- Takes a gas or vacuum line through the side rail of a laboratory oven's cabinet.
- Wall: 1.2 mm sheet with a 3 mm backing plate, 4.2 mm in all, with an 11.5 mm hole in the sheet.
- Inside, it meets a 6.35 mm copper tube. Outside, it meets either the same tube or a hose nipple with the same cone.
- The standard nuts on both sides have a 7/16-20 thread and cover the last 6 mm of the fitting. The tube seats 7.5 mm deep, and the ferrule needs a cone at the mouth.
- Customers tighten and loosen the outer nut with one spanner on the nut and one on this piece.
- A hose may be pulled sideways with 100 N, 50 mm out from the rail.
- Air, nitrogen and water vapour at room temperature, from 1 mbar up.
- Each oven has two: 1,200 a year.

Brass C360 turns quickly and stands up to damp gas at room temperature, so the union is turned in it, 43.5 mm long over all.

A hexagon, 17 mm across flats and 8.5 high, bears on the outside of the rail and takes the customer's second spanner. The inner end is 24 mm long: 4.2 for the wall, 6 for a lock nut, 6 under the tube's nut, and 7.8 between the two nuts. The outer end stands 11 mm beyond the hexagon.

Both ends carry the 7/16-20 thread and the same mouth, a cone from 8.6 down to 6.5 mm and then a socket to 7.5 mm depth. The 4.8 mm bore between them matches the tube's own.

Thread reliefs 2.5 mm long let the threads be cut cleanly up to the hexagon. The one in the wall is stressed most, 9.3 mm outside and 4.8 inside. A 100 N pull at 50 mm bends it to about 68 MPa, which this brass bears.

The model, in build123d:

```python
"""Bulkhead union. Compression end each side of the rail, for 1/4 in tube."""

from math import copysign, radians, tan
from build123d import *

FITTING_BORE = 4.8
COMP_D = 11.11
COMP_PITCH = 1.27
COMP_BORE = 6.5
COMP_CONE = 8.6
COMP_CONE_L = 2.4
COMP_SOCKET = 7.5
UNION_AF, UNION_HEX, UNION_OUT = 17, 8.5, 19.5
UNION_IN = 24


def at_z(z):
    return Plane.XY.offset(z)


def outline(plane, corners):
    """A polygon; a corner with a third number is rounded to that radius."""
    with BuildSketch(plane) as sketch:
        Polygon(*[c[:2] for c in corners], align=None)
        for u, v, r in (c for c in corners if len(c) == 3):
            fillet(sketch.vertices().sort_by_distance((u, v, 0))[0], r)
    return sketch.sketch


def turned(*corners):
    """Half section of a round piece, from (diameter, z) corners."""
    return outline(Plane.XZ, [(c[0] / 2, *c[1:]) for c in corners])


def hexagon(plane, flats):
    with BuildSketch(plane) as sketch:
        RegularPolygon(flats / 2, 6, major_radius=False)
    return sketch.sketch


def hex_rim(flats, z0, z1):
    """Corners of the turned blank from which a hexagon keeps its 30 degree chamfers."""
    over = 1.2 * flats
    drop = (over - flats + 0.4) / 2 * tan(radians(30))
    return [(flats - 0.4, z0), (over, z0 + drop), (over, z1 - drop), (flats - 0.4, z1)]


def threaded_end(d, pitch, tip, shoulder):
    """Corners of a male thread, from its chamfered tip to a relief of two pitches at its shoulder."""
    root, way = round(d - 1.4 * pitch, 1), copysign(1, shoulder - tip)
    flank, end = way * (d - root) / 2, shoulder - way * round(2 * pitch, 1)
    return [(root, tip), (d, tip + flank), (d, end), (root, end + flank), (root, shoulder)]


def compression_bore(nose, way=1):
    """Corners inside a male compression end, from its nose down the cone to the tube's stop."""
    return [(d, nose - way * z) for d, z in ((COMP_CONE, 0), (COMP_BORE, COMP_CONE_L), (COMP_BORE, COMP_SOCKET), (FITTING_BORE, COMP_SOCKET))]


with BuildPart() as part:
    revolve(turned(*reversed(compression_bore(-UNION_IN, -1)), *threaded_end(COMP_D, COMP_PITCH, -UNION_IN, 0), *hex_rim(UNION_AF, 0, UNION_HEX),
                   *reversed(threaded_end(COMP_D, COMP_PITCH, UNION_OUT, UNION_HEX)), *compression_bore(UNION_OUT)))
    extrude(hexagon(at_z(0), UNION_AF), 30, both=True, mode=Mode.INTERSECT)

result = part.part
```
